A curved drip shield turns round the mop roller of a cleaning robot. At the roller's free end this part must carry the shield and guide it. Lengths are from the end plate's inner face; angles about the roller's axis: rearward 0°, up 90°, floor 270°.

- Shield: 26 to 27.5 mm radius, spanning 122° to 215° when parked; its end stands at 0.2 mm. It must be held firmly.
- The end plate has a journal of 49.9 mm diameter, 2.3 mm long, cut flat 19.5 mm below the axis. The hood begins at 2.8 mm.
- Other pieces leave a radius of 29.3 mm free.
- To change the roller, the end plate comes off and the 50 mm roller is drawn out endways. This part stays on the shield.
- While mopping, the floor is 25 mm below the axis, at times 23 mm. The shield turns its 100° only when the mop is raised 12 mm.
- Wet, unlubricated, 0.05 N m. 200,000 a year.

A closed ring would hit the floor: the shield alone needs 27.5 mm of radius, and the floor is only 23 to 25 mm away. So I make an open hoop with a gap of 44° to each side of straight down. Its outer radius is 29 mm, which puts its ends 29 × cos 44° = 20.9 mm below the axis, 2 mm clear of the floor at worst. It still wraps 272° of the journal and cannot drop off. Turned with the mop raised, it clears the floor by 8 mm.

The inside radius is 25.1 mm. That runs freely on the journal and just lets the 50 mm roller slide through.

A curved slot takes the shield's end. It is 0.02 mm tighter on each face, so the shield presses in. That grip alone is not sure to keep the hoop on when the end plate is gone: slot and shield may each be 0.05 mm out, which turns 0.04 mm of squeeze into as much as 0.06 mm of slack, and the roller's pile then pulls the hoop off. So I also bond the joint, with cyanoacrylate over a primer for acetal. The adhesive fills such slack, and the shield reaches 2 mm into the slot: on the 170 mm² of its two curved faces, even 1 MPa holds 170 N. Walls of 0.9 mm inside and 1.5 mm outside remain.

Acetal slides without grease when wet and springs a little. The hoop is 2.1 mm thick, slightly less than the journal's length, and moulds flat.

The part in FreeCAD (millimetres):

```python
"""Shield ring. An open hoop that stays on the shield while the roller is drawn out through it.
z = 0 lies 0.1 mm from the end plate's inner face, and z points toward the hood."""

import FreeCAD as App
import Part
from FreeCAD import Vector


def sector(inner, outer, start, end, height):
    """Part of a ring, from one angle to another."""
    solid = Part.makeCylinder(outer, height, Vector(0, 0, 0), Vector(0, 0, 1), end - start)
    solid = solid.cut(Part.makeCylinder(inner, height))
    return solid.rotated(Vector(0, 0, 0), Vector(0, 0, 1), start)


SHIELD_R = 26
SHIELD_T = 1.5
SHIELD_ARC = (122, 215)
HOOP = (25.1, 29)
HOOP_GAP = 44


def shield_section(height, more=0):
    return sector(SHIELD_R - more, SHIELD_R + SHIELD_T + more, SHIELD_ARC[0] - 2 * more, SHIELD_ARC[1] + 2 * more, height)


ring = sector(*HOOP, HOOP_GAP - 90, 270 - HOOP_GAP, 2.1)
ring = ring.cut(shield_section(2.1, -0.02))  # the shield's end is pressed in and bonded

result = ring
Part.show(result)
```
